Wanted: the rim for a 310 mm foam-filled tyre on a skid-steered outdoor robot, 600 a year. Datum: the hub's face, outboard positive. The hub has a 35.9 mm spigot 4 mm high and three M8 threads on a 60 mm circle; its bolts clamp 8 mm. A plastic cap with a 32.1 mm neck and a 35.8 mm collar, between 4.2 and 6 mm, closes the centre. The tyre's seat is 158 mm as moulded and must stretch by 4 mm; its beads are 105.5 mm wide, to be squeezed to 104, with their middle at −16 mm. A 172 mm ring does this from outboard at +36 mm, held by three M5 screws at 60.7 mm radius and +27.4 mm, their axes leaning 35° inward. Suspension parts inside reach 60 mm from the axis. Peak torque is 34 N m, with bumps of 630 N.

Barrel, spokes and pad come as one A356 sand casting. A pattern is cheap enough for 600 a year, and only the working faces are machined.

The tyre's seat is turned to 162 mm and knurled, so the stretched rubber grips it. A lip of 172 mm, 4 mm thick, stops the inboard bead; a taper from 160 mm over the last 2 mm outboard eases the tyre on, once its 158 mm beads are stretched over the edge.

Three spokes, 14 mm thick along the middle, slope at 35° so that the ring's screws enter them squarely. A 2.5 mm rib along each edge stiffens them. The wheel bolts sit between the spokes, where a driver reaches them.

The barrel's bore tapers by 1.5° so the pattern draws. Its wall goes from 6 mm at the spokes to 3.7 beside the lip, and the bore is nowhere under 149.7 mm, clear of the suspension. The spokes have 2° of draft. Their inside corners with barrel and pad have 3 mm fillets, at the sides and underneath, because a casting can tear at a sharp corner as it cools and crack there under load. The spokes' tops meet the barrel 1 mm below its end, so facing that end leaves only the foot of the pattern's fillet there, which isn't drawn. Facing the pad to 82 mm across cuts a fresh step into each spoke, so that tool leaves a 3 mm radius too. The centre steps from 36 to 32 mm and traps the cap's collar against the hub. Three 20 mm holes pierce the barrel.

The part in CadQuery (millimetres):

```python
"""Rim. The knurl on the tyre's seat and the foot of the fillet over the spokes' tops aren't drawn."""

from math import cos, radians, sin, tan
import cadquery as cq

RIM_D, RIM_LIP_D, RIM_BORE = 162, 172, 150
RIM_IN, RIM_OUT, RIM_LIP = -72, 36, 4  # along the axle, from the hub's face
RIM_PAD_D, RIM_PAD_T, RIM_PILOT = 80, 8, 36
HUB_CAP_D, CAP_SEAT = 32, 6
SPOKES, SPOKE_DISH, SPOKE_T, SPOKE_W, SPOKE_DRAFT = 3, 35, 13, 34, 2
SPOKE_RIB, RIM_HOLE = (2.5, 7, 5), 20  # height of the spokes' edge ribs, and their width at hub and rim
SPOKE_FILLET = 3  # inside corners of the spokes with barrel and pad, against tears and cracks
LUG_ROOT = 73
LUG_SCREW = 15
WHEEL_PCD = 60
CLEAR = {3: 3.4, 4: 4.5, 5: 5.5, 6: 6.6, 8: 9}


def turned(profile):
    """A solid of revolution about z, from (diameter, z) corners."""
    return cq.Workplane("XZ").polyline([(d / 2, z) for d, z in profile]).close().revolve(360, (0, 0, 0), (0, 1, 0))


def turn(body, angle):
    return body.rotate((0, 0, 0), (0, 0, 1), angle)


LUG_WAY = cq.Vector(-cos(radians(SPOKE_DISH)), 0, -sin(radians(SPOKE_DISH)))
LUG_OUT = cq.Vector(-sin(radians(SPOKE_DISH)), 0, cos(radians(SPOKE_DISH)))
LUG_KNEE = cq.Vector(LUG_ROOT, 0, RIM_OUT)
RIM_DRAFT, PAD_FACE = tan(radians(1.5)), RIM_PAD_D + 2
SPOKE_BACK = RIM_OUT - SPOKE_T / LUG_OUT.z
RIM_ROOM = [(RIM_BORE + 2 * RIM_DRAFT * (SPOKE_BACK - RIM_IN), RIM_IN), (RIM_BORE, SPOKE_BACK), (2 * (RIM_BORE / 2 - SPOKE_BACK / tan(radians(SPOKE_DISH))), 0)]
RIM_SEAT = [(RIM_D - 2, RIM_OUT), (RIM_D, RIM_OUT - 2), (RIM_D, RIM_IN + RIM_LIP), (RIM_LIP_D, RIM_IN + RIM_LIP), (RIM_LIP_D, RIM_IN)]
RIM_CENTRE = [(RIM_PILOT + 1, 0), (RIM_PILOT, 0.5), (RIM_PILOT, CAP_SEAT), (HUB_CAP_D, CAP_SEAT)]


def rim_web():
    """Three dished spokes with a rib along each edge, and their pad, drafted toward the outside."""
    edge = [(20, SPOKE_W / 2 - 3), (RIM_BORE / 2 + 2, SPOKE_W / 2 + 1)]
    beam = [(x, -y) for x, y in edge] + edge[::-1]
    rib = [(x, y - wide) for (x, y), wide in zip(edge, SPOKE_RIB[1:])] + edge[::-1]
    dish = cq.Workplane(cq.Plane(LUG_KNEE, (0, 1, 0), LUG_OUT))

    ribs = (
        cq.Workplane("XY")
        .polyline(rib).close()
        .extrude(RIM_OUT - 1, taper=SPOKE_DRAFT)
        .cut(dish.workplane(offset=SPOKE_RIB[0]).rect(200, 200).extrude(100))
    )
    spoke = (
        cq.Workplane("XY")
        .polyline(beam).close()
        .extrude(RIM_OUT - 1, taper=SPOKE_DRAFT)
        .cut(dish.rect(200, 200).extrude(100))
        .union(ribs)
        .union(ribs.mirror("XZ"))
    )
    web = turned([(0, 0), (RIM_PAD_D + 1, 0), (RIM_PAD_D, RIM_PAD_T), (0, RIM_PAD_T)])
    for k in range(SPOKES):
        web = web.union(turn(spoke, 360 * k / SPOKES))
    return web


RIM_MOUTH = RIM_BORE + 2 * RIM_DRAFT * (RIM_OUT - SPOKE_BACK)

# the room behind the spokes is cut after the fillets
part = turned([*RIM_SEAT, (RIM_MOUTH - 2 * RIM_DRAFT * (RIM_OUT - RIM_IN), RIM_IN), (RIM_MOUTH, RIM_OUT)]).union(rim_web())

# The only steep edges at this height are those of the spokes' sides with barrel and pad
part = (
    part.edges()
    .filter(lambda e: 0 < e.Center().z < SPOKE_BACK and abs(e.endPoint().z - e.startPoint().z) > 0.9 * e.Length())
    .fillet(SPOKE_FILLET)
)

room = turned([(0, RIM_IN), *RIM_ROOM, (0, 0)]).edges(">Z").fillet(SPOKE_FILLET)
centre = turned([(0, 0), *RIM_CENTRE, (HUB_CAP_D, RIM_PAD_T), (0, RIM_PAD_T)])
face = (
    cq.Workplane("XY", origin=(0, 0, RIM_PAD_T))
    .circle(PAD_FACE / 2)
    .extrude(RIM_OUT - RIM_PAD_T)
    .faces("<Z").edges()
    .fillet(SPOKE_FILLET)
)
bolts = (
    cq.Workplane("XY")
    .polarArray(WHEEL_PCD / 2, 180 / SPOKES, 360, SPOKES)
    .circle(CLEAR[8] / 2)
    .extrude(RIM_PAD_T)
)
part = part.cut(room).cut(centre).cut(face).cut(bolts)

lug_hole = (
    cq.Workplane(cq.Plane(LUG_KNEE + LUG_WAY * LUG_SCREW, (0, 1, 0), LUG_OUT))
    .circle(2.5)
    .extrude(-(SPOKE_T + 4))
)
rim_hole = (
    cq.Workplane("YZ", origin=(RIM_D / 2, 0, (RIM_IN + RIM_LIP + RIM_OUT) / 2))
    .circle(RIM_HOLE / 2)
    .extrude(-(RIM_D - RIM_BORE))
)
for k in range(SPOKES):
    part = part.cut(turn(lug_hole, 360 * k / SPOKES)).cut(turn(rim_hole, 360 * (k + 0.5) / SPOKES))

result = part
```
